Four of these keep a 9 kg scanner 36 mm away from the sheet-metal back of its cradle, so that its plugs can be drawn off in between. An M8 screw runs through each one, from a 9 mm hole in the 4 mm aluminium sheet into the scanner's back, and clamps it with up to 10 kN. The head tilts and jolts in the open at -20 °C. A year's rovers take 12.

The screw's clamping force is by far the largest load, so the spacer is a plain column: a turned tube of 6061-T6, 16 mm outside, 8.5 mm bore and 36 mm long.

Its section is 144 mm², so 10 kN gives 69 MPa against a yield of about 275. The end faces matter more, because the cradle's sheet is softer and has a 9 mm hole. After the 0.3 mm chamfers a ring of 121 mm² is left, which presses on the sheet with 82 MPa, and the sheet bears that. The 8.5 mm bore keeps the spacer nearly central on the screw. Facing both ends on the lathe keeps the four lengths alike, so the scanner isn't strained when it is screwed down.

The model, in FreeCAD:

```python
"""Scanner spacer."""

import FreeCAD as App
import Part
from FreeCAD import Vector

CRADLE_BACK = 80
CRADLE_T = 4
SCAN_BACK = 40
SCAN_SPACER_D, SCAN_SPACER_L = 16, CRADLE_BACK - CRADLE_T - SCAN_BACK


def tube(outside, bore, length, lead_in=0.3):
    """A turned tube along z, chamfered at every free edge."""
    body = Part.makeCylinder(outside / 2, length).cut(Part.makeCylinder(bore / 2, length))
    rims = [e for e in body.Edges if isinstance(e.Curve, Part.Circle)]
    return body.makeChamfer(lead_in, rims)


spacer = tube(SCAN_SPACER_D, 8.5, SCAN_SPACER_L)

result = spacer
Part.show(result)
```
